If the control fails, something solid must stop the robot's base joint before its cables wind up.

Heights are from the base's mounting face, radii from the joint's axis. The fixed barrel has a radius of 56 mm and ends at 73 mm; you may drill and tap it. Above it, from 75 mm, a collar of the same radius turns. The collar carries a screw head, 10 mm across, between radii 56 and 62 mm and centred at 90 mm. It must strike your part, but only after the joint has turned 170° either way from the point opposite. From 102 mm up the arm's casting turns. Straight below your part a mounting screw's head reaches 20 mm, and it is tightened before your part goes on.

The drive's peak torque is 54 N m. The place is wet. One per robot, 120 a year.

The angle limits the thickness. At about 57 mm radius, the 10° left over is some 10 mm, of which the screw head's half takes 5. A bar 8 mm thick is struck at about 171°.

The strength must therefore come from depth. The drive pushes with 54 / 0.057 = 947 N on the bar's inner edge, 24 mm above the upper fixing. There a 4.5 mm hole weakens the 18 mm deep bar: 947 x 24 / 158 mm³ = 144 MPa, against about 210 for stainless 304. At 12 mm deep it would be just past yield. A hit at full speed is still to be tested.

I cut the profile from 8 mm plate by laser, then drill two holes through its depth, at 45 and 66 mm, for M4 screws into the barrel. Both are 4.5 mm wide and in the middle of the 8 mm; without them the bar could not be fixed. The bar runs from 38 to 96 mm, clear of the screw below and the casting above. Over the barrel's end its inner face steps back 1 mm to let the collar pass.

The model, in CadQuery:

```python
"""J1 stop. It stands clear of the collar that turns past it.

z is the height from the base's mounting face; x = 0 is the barrel's face, 56 mm from the joint's axis.
"""

import cadquery as cq

J1_SEAT = 78
CAN_FLANGE = 5
t, out, foot, peg, screws = 8, 18, 38, 90, (45, 66)
barrel = J1_SEAT - CAN_FLANGE - 1

result = (
    cq.Workplane("XZ")
    .polyline([(0, foot), (out, foot), (out, peg + 6), (1, peg + 6), (1, barrel + 1), (0, barrel)])
    .close()
    .extrude(t / 2, both=True)
    .edges("|Y and >X")
    .fillet(2)
    .copyWorkplane(cq.Workplane("YZ", origin=(out, 0, 0)))
    .pushPoints([(0, z) for z in screws])
    .hole(4.5)  # for M4 screws into the barrel
)
```
